Outer arm of a SCARA robot, IP54, 400 a year. Datum: elbow axis, x toward the tool, z up from the underside; mm.

- Elbow reducer, below: z −28, pilot 140, twelve M6 on 166.
- Its motor: x 76.5, z 68, pilot 95, four M8 on 115.
- Between them, in grease: a centre gear, 111 mm across, z 25 to 39, in a 58 mm bearing, z 46 to 53. A 36 mm cable tube passes up the elbow axis, with a 50 mm seal at z 68.
- Tool reducer: x 550, z 50, pilot 100, eight M5 on 126.
- Lift unit, M6: x 384 and 468, y ±50, z 54.
- Lift motor plate, M6: x 275.3 and 325.3, y ±58, z 49.
- Tool motor plate, M6: x 160 and 210, y ±68, z 100.
- Cover: z 124, twelve M5 screws from below.
- Nose housing: underside, round x 550, four M4 on 115; at x 385, two M4, y ±28, and a 5 mm dowel. A 20 mm rod passes at x 460.
- User's brackets: at the nose, four M5, y ±14, z 13 and 38; at the tail, two M4, y ±14, z 19.

Loads: at x 550, 760 N down, 350 N m twist; lift unit, 7.5 kN down. Elbow stop: 27 kN sideways at x 126, on a patch 39 long, from z −4 to −25.

The drives sit at many heights, and the arm swings, so it must be light. A sand casting in A356 forms the drives' seats in one tub, and their faces and bores are then milled.

The tub has 7 mm walls, an 8 mm floor and 2.8° of draft. It is open on top, where the drives go in. An open tub is weak in twist. On each side, two cross webs, 8 mm thick and 56 mm high, therefore tie the wall to the gear case over the elbow.

The stop meets an 18 mm thick keel under the floor. The blow's middle is 14.5 mm below the root. Spread over about 68 mm of keel, it gives 27,000 × 14.5/3,670 = 107 MPa, which heat-treated A356 bears.

Channels in the side walls let the cover's screws in from below.

The gear chamber is cast open down to z −28, 132 mm wide. With 12 mm of metal left below it, nothing would hold its core and the sand couldn't get out. The opening leaves 4 mm a side for milling the pilot.

The pads for the user's brackets run on up to the seam, at z 124. If they ended at the brackets, they would stand up to 4.5 mm out of the leaning wall and lock the pattern in the sand. At the seam their corners stand about 1 mm out past the cover.

CAD program (CadQuery, mm):

```python
"""Second arm.

Here z is measured from the floor: the underside, z 0 in the brief, is at 498.
J1 is the shoulder, J2 the elbow, J3 the lift and J4 the tool's turn.
"""

import math
import cadquery as cq


def tan(degrees):
    return math.tan(math.radians(degrees))


def polar(r, degrees, about=(0, 0)):
    return about[0] + r * math.cos(math.radians(degrees)), about[1] + r * math.sin(math.radians(degrees))


def circle_of(count, d, start=0, about=(0, 0)):
    return [polar(d / 2, start + 360 * k / count, about) for k in range(count)]


def both_sides(points):
    return [(x, side * y) for x, y in points for side in (1, -1)]


ARM_2 = 550
NECK_2_R = 100
NECK_2_Z, UNDERSIDE, SEAM = 470, 498, 622
TAIL_X, TAIL_R, NOSE_X, NOSE_R = -21, 112, 545, 93
TUB_DRAFT, TUB_WALL, TUB_FLOOR, TUB_RIB_Y = 2.8, 7, 8, 59


class FEED_WEB:     # ties the posts of the J3 motor to the pads of the bearing block, through which they are fed as the casting freezes
    w, h = 14, 26


class KEEL:
    w, z, flat, end = 18, 473, 180, 366


USER_PADS = (UNDERSIDE + 3, UNDERSIDE + 8)                              # their feet, at nose and tail; they run up to the seam, so that the pattern leaves the sand
CHANNEL_W, CHANNEL_TOP, SCREW_INSET, NOSE_SCREW_INSET = 13, 570, 11, 9
SIDE_SCREWS_X, NOSE_SCREW_ANGLE, TAIL_SCREW_ANGLE = (60, 195, 325, 455), 61, 132


class CROSS_WEB:    # ties the side walls to the gear case, which takes the payload's twist from them
    w, h, x = 8, 56, (SIDE_SCREWS_X[0], 117)


ROD_D = 20
ROD_X = ARM_2 - 90
PILOT_PLAY = 0.04               # a seat too large for the boring head is finish-milled this much over its reducer's pilot, which it centres; one diamond pin clocks the flange


class PIN_COLLAR:   # it lies in a counterbore under the reducer's flange, so the pin can work neither in nor out
    over, t, room, play = 3, 2, 1, 0.2


TIGHT = 0.02                    # comes off the N7 seat of an outer ring; the housing is warmed to take it
STOCK = 3                       # cast faces stand this far proud of a seat that is sunk into them
MODULE = 1.5
PINION_TEETH = 30


class BIG_MOTOR:    # 100 mm servo flange
    pilot, pcd, screw = 95, 115, 8


class J2:
    body, seat, neck = 140, NECK_2_Z, NECK_2_R
    case_screws, case_m = circle_of(12, 166, 15), 6
    case_dowels, case_dowel = [polar(83, 90)], (6, 16)
    chamber, teeth, motor_z, side = 132, 72, 566, 1
    bearing, tube, tube_seal = (45, 58, 7), 36, (50, 7)
    motor_x = side * MODULE * (teeth + PINION_TEETH) / 2
    top, chamber_top = seat + 12, motor_z - 24
    bearing_z = chamber_top + 2


class MARK:         # zero marks: a 3 mm gauge pin lies in the notches of both links when a joint is at zero
    d, proud = 3, 0.6


SCREW_X = 420
J3_MOTOR, J4_MOTOR = (SCREW_X - 119.7, 0, 557), (ARM_2 - 365, 0, 608)     # belts 375 and 1050 long


class MOTOR_PLATE:
    t, j3_y, j4_y, pitch = 10, 58, 68, 50


class WAVE:
    seat, pilot, flange, pcd = 548, 100, 138, 126


class SCREW_BLOCK:
    x0, z, foot_x, foot_l, foot_y, foot_pitch = 394, 552, 426, 100, 50, 84


class BRACKET:
    screws = [(-58, 14), (-58, -14)]


ARM_2_EARTH = (0, 52)


# A plan is a ring of arcs (x, y, radius, start, end), joined by tangents where they do not touch.
# Arcs that run clockwise are hollow.

def rounded(length, width, r, x=0, y=0):
    a, b = length / 2 - r, width / 2 - r
    return [(x + a, y + b, r, 0, 90), (x - a, y + b, r, 90, 180), (x - a, y - b, r, 180, 270), (x + a, y - b, r, 270, 360)]


def link(x0, r0, x1, r1):
    """Two circles on the x axis and the tangents between them."""
    angle = math.degrees(math.acos((r0 - r1) / (x1 - x0)))
    return [(x0, 0, r0, angle, 360 - angle), (x1, 0, r1, -angle, angle)]


def outline(plan, z):
    """The wire of a plan at height z."""
    arcs = [[cq.Vector(*polar(r, a, (x, y)), z) for a in (start, (start + end) / 2, end)] for x, y, r, start, end in plan]
    edges = []
    for arc, after in zip(arcs, arcs[1:] + arcs[:1]):
        edges.append(cq.Edge.makeThreePointArc(*arc))
        if (after[0] - arc[2]).Length > 1e-6:
            edges.append(cq.Edge.makeLine(arc[2], after[0]))
    return cq.Wire.assembleEdges(edges)


def drafted(plan, z0, z1, angle):
    """A plan raised or sunk from z0 to z1, narrowing by the draft angle."""
    return cq.Workplane(obj=outline(plan, z0)).toPending().extrude(z1 - z0, taper=angle)


def arm_plan(inset=0):
    return link(TAIL_X, TAIL_R - inset, NOSE_X, NOSE_R - inset)


SIDE_LEAN = math.degrees(math.asin((TAIL_R - NOSE_R) / (NOSE_X - TAIL_X)))


def half_width(x, inset=0):
    return (TAIL_R - inset) / math.cos(math.radians(SIDE_LEAN)) - (x - TAIL_X) * tan(SIDE_LEAN)


COVER_SCREWS = [(x, side * y, side * way) for side in (1, -1) for x, y, way in (
    (*polar(TAIL_R - SCREW_INSET, TAIL_SCREW_ANGLE, (TAIL_X, 0)), TAIL_SCREW_ANGLE),
    *((x, half_width(x, SCREW_INSET), 90 - SIDE_LEAN) for x in SIDE_SCREWS_X),
    (*polar(NOSE_R - NOSE_SCREW_INSET, NOSE_SCREW_ANGLE, (NOSE_X, 0)), NOSE_SCREW_ANGLE))]
COVER_SCREWS_XY = [p[:2] for p in COVER_SCREWS]


def channel(x, y, way, width, length=30):
    """A slot that runs from x, y outward."""
    return [(x, y, width / 2, way + 90, way + 270), (*polar(length, way, (x, y)), width / 2, way - 90, way + 90)]


def second_arm_skin():
    keel = drafted(rounded(KEEL.end - 80, KEEL.w + 0.5, 2, (KEEL.end + 80) / 2), UNDERSIDE + 1, KEEL.z, 1.2).cut(
        cq.Workplane("XZ")
        .polyline([(KEEL.flat, KEEL.z), (KEEL.end + 2, KEEL.z), (KEEL.end + 2, UNDERSIDE + 0.5)]).close()
        .extrude(KEEL.w, both=True))
    return (
        drafted(arm_plan(), SEAM, UNDERSIDE, TUB_DRAFT)
        .edges("<Z").fillet(2.5)
        .union(cq.Workplane(obj=cq.Solid.makeCone(NECK_2_R, NECK_2_R + 0.75, UNDERSIDE + 1 - NECK_2_Z, cq.Vector(0, 0, NECK_2_Z))))
        .union(keel)
        .union(drafted(rounded(14, 46, 4, NOSE_X + NOSE_R - 8), SEAM, USER_PADS[0], 1))       # pad for the user's brackets
        .union(drafted(rounded(17, 46, 4, TAIL_X - TAIL_R + 9), SEAM, USER_PADS[1], 1))
    )


UP, DOWN = (0, 0, 1), (0, 0, -1)
COARSE = {3: 0.5, 4: 0.7, 5: 0.8, 6: 1, 8: 1.25, 10: 1.5, 16: 2}
CLEAR = {3: 3.4, 4: 4.5, 5: 5.5, 6: 6.6, 8: 9, 10: 11}
LEAD_IN = 0.5


def holes(kind, d, depth, points, z=None, way=DOWN, pitch=None):
    """Holes whose mouths lie at the points (at height z), cut along way."""
    r = d / 2
    if kind == "tap":
        pitch = pitch or COARSE[d]
        core, end = round(d - pitch + 0.001, 1) / 2, depth + 2.5 * pitch
        side = [(r, 0), (r, depth), (core, depth), (core, end), (0, end + core * tan(20))]
    elif kind == "ream":
        side = [(r, 0), (r, depth), (r - 0.1, depth), (r - 0.1, depth + 1), (0, depth + 1 + (r - 0.1) * tan(20))]
    elif kind == "blind":
        side = [(r, 0), (r, depth), (0, depth + r * tan(20))]
    elif kind == "seat":
        side = [(r + LEAD_IN, 0), (r, LEAD_IN), (r, depth), (0, depth)]
    else:
        side = [(r, 0), (r, depth), (0, depth)]
    tool = cq.Workplane("XZ").polyline([(0, 0), *side]).close().revolve().val()
    mouths = [tuple(p) if z is None else (*p, z) for p in points]
    return cq.Workplane().newObject([tool.moved(cq.Plane(p, normal=way).location) for p in mouths])


def span(kind, d, z0, z1, at=(0, 0)):
    return holes(kind, d, abs(z1 - z0), [at], z0, UP if z1 > z0 else DOWN)


def shifted(points, x, y=0):
    return [(px + x, py + y) for px, py in points]


def collar_seats(dowel, points, z, way=DOWN):
    return holes("sink", dowel[0] + PIN_COLLAR.over + PIN_COLLAR.room, PIN_COLLAR.t + PIN_COLLAR.play, points, z, way)


def dowel_holes(dowel, points, z, way=DOWN):
    """Each dowel sits half its length deep."""
    return holes("ream", dowel[0], dowel[1] / 2 + 0.5, points, z, way)


def zero_marks(j, x, z, depth, way):
    return holes("sink", MARK.d, depth, [polar(j.neck + MARK.proud, a, (x, 0)) for a in (-90, 90)], z, way)


def upper_joint(j):
    """The gear case of the link over a reducer: case pilot, centre gear bearing, tube seal and motor seat.
    The passage is bored H7 together with the bearing's seat, and is the datum of the motor's pilot."""
    motor, bearing_top = (j.motor_x, 0), j.bearing_z + j.bearing[2]
    return dict(
        pilot=span("seat", j.body + PILOT_PLAY, j.seat, j.top + 2), case=holes("tap", j.case_m, 2.25 * j.case_m, j.case_screws, j.seat, UP),
        dowels=dowel_holes(j.case_dowel, j.case_dowels, j.seat, UP), collar=collar_seats(j.case_dowel, j.case_dowels, j.seat, UP), zero_marks=zero_marks(j, 0, j.seat, 10, UP),
        bearing=span("seat", j.bearing[1] - TIGHT, j.chamber_top, bearing_top), passage=span("room", j.tube + 6, j.motor_z - j.tube_seal[1], bearing_top),
        relief=span("room", j.bearing[1] - 6, bearing_top, bearing_top + 1.5),
        seal=span("seat", j.tube_seal[0], j.motor_z, j.motor_z - j.tube_seal[1]), motor=span("seat", BIG_MOTOR.pilot, j.motor_z, j.motor_z - 4, motor),
        pinion=span("room", 54, j.motor_z - 4, j.motor_z - 50, motor), screw_room=span("room", 30, j.motor_z - 50, j.motor_z - 60, motor),
        motor_screws=holes("tap", BIG_MOTOR.screw, 16, circle_of(4, BIG_MOTOR.pcd, 45, motor), j.motor_z),
        bracket=holes("tap", 5, 10, BRACKET.screws, j.motor_z),
        earth=holes("tap", 5, 9, [ARM_2_EARTH], j.motor_z))


def plate_screws(motor, y):
    return both_sides([(motor[0] + k * MOTOR_PLATE.pitch / 2, y) for k in (-1, 1)])


BLOCK_SCREWS = both_sides([(SCREW_BLOCK.foot_x + k * SCREW_BLOCK.foot_pitch / 2, SCREW_BLOCK.foot_y) for k in (-1, 1)])
BLOCK_DOWELS = both_sides([(SCREW_BLOCK.foot_x, SCREW_BLOCK.foot_y)])
HOUSING_DOWEL = (385, 0)
HOUSING_SCREWS = both_sides([polar(57.5, 25, (ARM_2, 0)), polar(57.5, 75, (ARM_2, 0)), (HOUSING_DOWEL[0], 28)])
WAVE_SCREWS, J2_FILL = circle_of(8, WAVE.pcd, 22.5), (0, -52)
SECOND_ARM = dict(
    **upper_joint(J2),
    fill=holes("tap", 10, 11, [J2_FILL], J2.motor_z, pitch=1), fill_way=holes("drill", 6, J2.motor_z - J2.chamber_top + 4, [J2_FILL], J2.motor_z),
    belt_way=span("room", 44, UNDERSIDE, UNDERSIDE + TUB_FLOOR, (SCREW_X, 0)),      # a new J3 belt dips through it, under the end of the ball screw
    wave_spot=span("room", WAVE.flange + 2, WAVE.seat + STOCK, WAVE.seat, (ARM_2, 0)), wave=span("seat", WAVE.pilot, WAVE.seat, UNDERSIDE, (ARM_2, 0)),
    wave_screws=holes("tap", 5, 13, shifted(WAVE_SCREWS, ARM_2), WAVE.seat), rod=holes("drill", ROD_D + 4, TUB_FLOOR + 2, [(ROD_X, 0)], UNDERSIDE, UP),
    housing=holes("tap", 4, 10, HOUSING_SCREWS, UNDERSIDE, UP), housing_dowel=holes("ream", 5, 8, [HOUSING_DOWEL], UNDERSIDE, UP),
    block=holes("tap", 6, 13, BLOCK_SCREWS, SCREW_BLOCK.z), block_dowels=holes("ream", 6, 9, BLOCK_DOWELS, SCREW_BLOCK.z),
    j3_plate=holes("tap", 6, 12, plate_screws(J3_MOTOR, MOTOR_PLATE.j3_y), J3_MOTOR[2] - MOTOR_PLATE.t),
    j4_plate=holes("tap", 6, 14, plate_screws(J4_MOTOR, MOTOR_PLATE.j4_y), J4_MOTOR[2] - MOTOR_PLATE.t),
    cover=holes("drill", CLEAR[5], SEAM - CHANNEL_TOP, COVER_SCREWS_XY, SEAM), cover_heads=holes("sink", 10, 2, COVER_SCREWS_XY, CHANNEL_TOP - 2, UP),
    nose_pad=holes("tap", 5, 9, [(NOSE_X + NOSE_R - 2, y, z) for y in (-14, 14) for z in (511, 536)], way=(-1, 0, 0)),
    tail_pad=holes("tap", 4, 6, [(TAIL_X - TAIL_R + 2, y, 517) for y in (-14, 14)], way=(1, 0, 0)),
    left_mark=holes("blind", 3, 3.5, [(SIDE_SCREWS_X[-1], half_width(SIDE_SCREWS_X[-1]), 595)], way=(0, -1, 0)),
    right_mark=holes("blind", 3, 3.5, [(SIDE_SCREWS_X[-1], -half_width(SIDE_SCREWS_X[-1]), 595)], way=(0, 1, 0)))


def gear_chamber(j):
    """The cast room for the centre gear and its grease. It is open down to the reducer's seat, for its core; the pilot is milled out of its mouth."""
    return (
        cq.Workplane("XZ")
        .polyline([(0, j.seat), (j.chamber / 2, j.seat), (j.chamber / 2 - 2, j.chamber_top), (0, j.chamber_top)]).close()
        .revolve()
        .edges(">Z").fillet(6)
    )


def corner(a, b, opposite):
    """The angle between sides a and b of a triangle."""
    return math.degrees(math.acos((a * a + b * b - opposite * opposite) / (2 * a * b)))


def hub_plan():
    """The gear case over the elbow, with the motor's seat."""
    case, seat, ear, r = J2.chamber / 2 + 12, BIG_MOTOR.pilot / 2 + 6, 10, 6
    motor, reach = (J2.motor_x, 0), BIG_MOTOR.pcd / 2
    a = corner(J2.motor_x, case + r, seat + r)
    b = 180 - corner(J2.motor_x, seat + r, case + r)
    c = corner(reach, seat + r, ear + r)
    d = 180 - corner(reach, ear + r, seat + r)
    arcs = [(0, 0, case, a, 360 - a),
            (*motor, seat, -b, -45 - c),
            (*polar(reach, -45, motor), ear, -45 - d, -45 + d),
            (*motor, seat, -45 + c, 45 - c),
            (*polar(reach, 45, motor), ear, 45 - d, 45 + d),
            (*motor, seat, 45 + c, b)]
    plan = []
    for arc, after in zip(arcs, arcs[1:] + arcs[:1]):
        x, y, radius, _, end = arc
        plan += [arc, (*polar(radius + r, end, (x, y)), r, end + 180, end + 180 - (end - after[3]) % 360)]
    return plan


def tub_pads():
    """Plan and top of each pad in the second arm that carries a drive."""
    j3, j4 = (motor[2] - MOTOR_PLATE.t for motor in (J3_MOTOR, J4_MOTOR))
    return [(hub_plan(), J2.motor_z),
            *((rounded(SCREW_BLOCK.foot_l + 14, 18, 8, SCREW_BLOCK.foot_x + 7, side * SCREW_BLOCK.foot_y), SCREW_BLOCK.z) for side in (1, -1)),
            *((rounded(17, 17, 8, x, y), j3) for x, y in plate_screws(J3_MOTOR, MOTOR_PLATE.j3_y)),
            *((rounded(17, 17, 8, x, y), j4) for x, y in plate_screws(J4_MOTOR, MOTOR_PLATE.j4_y))]


def second_arm_casting():
    floor = UNDERSIDE + TUB_FLOOR
    room = drafted(arm_plan(TUB_WALL), SEAM, floor, TUB_DRAFT).edges("<Z").fillet(5)
    # ribs and bosses
    for x, y, way in COVER_SCREWS:
        room = room.cut(drafted(channel(x, y, way, CHANNEL_W + 6), SEAM, floor, -1.5))
    for plan, top in tub_pads():
        room = room.cut(drafted(plan, top, floor, -1.5))
    room = room.cut(drafted(rounded(200, 200, 96, ARM_2 + 26), WAVE.seat + STOCK, floor, -1.5))
    for x in CROSS_WEB.x:
        room = room.cut(drafted(rounded(CROSS_WEB.w, 2 * TAIL_R, 2, x), floor + CROSS_WEB.h, floor, -1.5))
    rear, front = J3_MOTOR[0] - MOTOR_PLATE.pitch / 2, SCREW_BLOCK.x0
    for side in (1, -1):
        room = room.cut(drafted(rounded(340, 6, 2, 322, side * TUB_RIB_Y), floor + 24, floor, -2))
        room = room.cut(drafted(rounded(front - rear, FEED_WEB.w, 2, (rear + front) / 2, side * MOTOR_PLATE.j3_y), floor + FEED_WEB.h, floor, -2))
        for x in (J4_MOTOR[0] - 23, J4_MOTOR[0] + 29):
            room = room.cut(drafted(rounded(6, 42, 2, x, side * (MOTOR_PLATE.j4_y + 21)), J4_MOTOR[2] - 22, floor, -1.5))
    room = room.cut(drafted(rounded(14, 2 * TUB_RIB_Y, 2, HOUSING_DOWEL[0]), floor + 7, floor, -3))

    casting = second_arm_skin().cut(room)
    for x, y, way in COVER_SCREWS:
        casting = casting.cut(drafted(channel(x, y, way, CHANNEL_W - 2), CHANNEL_TOP - 2, UNDERSIDE - 1, -1.2))
    return casting.cut(gear_chamber(J2))


arm = second_arm_casting()
for group in SECOND_ARM.values():
    arm = arm.cut(group)

result = arm
```
